Job: hold down the battery of an indoor robot and carry its motor driver.

- Datum: top of the base plate, on the robot's axis.
- Battery: 160 wide, 190 long, 5.2 kg; its top is 68 mm above the plate. Its plug is in the rear end and must stay free.
- Between battery and this part: a foam pad 140 × 80, 6 mm thick, to be squeezed to 4 mm.
- Plate threads: M5 on 194 × 70.
- Driver on top: foot 144 × 110, 30 mm high, 0.43 kg, M4 holes on 110 × 100.
- The deck is 110 mm above the plate. Moving arms start at x = ±129.
- Worst load: the robot upside down for service, battery weight 51 N.
- 2,000 a year.

A hat section spans the battery and gives the driver a flat shelf. It is laser-cut from 2 mm DC01, folded four times and zinc plated.

The height follows from the stack: 68 mm of battery, 4 mm of squeezed foam and 2 mm of sheet make 74 mm. The driver then ends at 104 mm, 6 mm below the deck. The hat is 168 mm wide outside, which leaves 2 mm on each side of the battery.

It is only 116 mm long. That holds the driver's screws 8 mm from the edge and leaves both ends of the battery open, so the plug can be pulled with the lid in place.

The brims reach x = ±103, well short of the moving arms. Their four M5 screws share the 51 N of an upturned battery, under 13 N each.

The part in CadQuery (millimetres):

```python
"""Battery lid."""

import cadquery as cq

CLEAR = {3: 3.4, 4: 4.5, 5: 5.5, 6: 6.6}  # ISO 273 clearance holes
PLATE_Z = 82
PLATE_T = 6
PLATE_TOP = PLATE_Z + PLATE_T
BATTERY = (160, 190, 126)
BATTERY_Z = 30
SHEET_T = 2
FOAM_T = 4
BOX_W = 168
LID_SCREWS = (194, 70)
LID_L = 116
LID_TOP = BATTERY_Z + BATTERY[2] + FOAM_T + SHEET_T
DRIVER_SCREWS = (110, 100)


def hat(width, height, brim, thickness, length):
    """A bent sheet with a hat section across x that stands on z = 0; bends have one thickness of radius."""
    x, b, t = width / 2, brim / 2, thickness
    outside = [(-b, t), (-x, t), (-x, height), (x, height), (x, t), (b, t)]
    inside = [(b, 0), (x - t, 0), (x - t, height - t), (t - x, height - t), (t - x, 0), (-b, 0)]

    def is_bend(edge):
        return abs(edge.Center().x) < x + t / 2

    return (
        cq.Workplane("XZ")
        .polyline(outside + inside)
        .close()
        .extrude(length / 2, both=True)
        .edges("|Y exc (<Z or >Z)")
        .filter(is_bend)
        .fillet(t)
        .edges("|Y and (<Z or >Z)")
        .filter(is_bend)
        .fillet(2 * t)
    )


height = LID_TOP - PLATE_TOP
lid = (
    hat(BOX_W, height, LID_SCREWS[0] + 12, SHEET_T, LID_L)
    .faces(">Z")
    .workplane(origin=(0, 0, height))
    .rarray(*LID_SCREWS, 2, 2)
    .hole(CLEAR[5])
    .faces(">Z")
    .workplane(origin=(0, 0, height))
    .rarray(*DRIVER_SCREWS, 2, 2)
    .hole(CLEAR[4])
)

result = lid
```
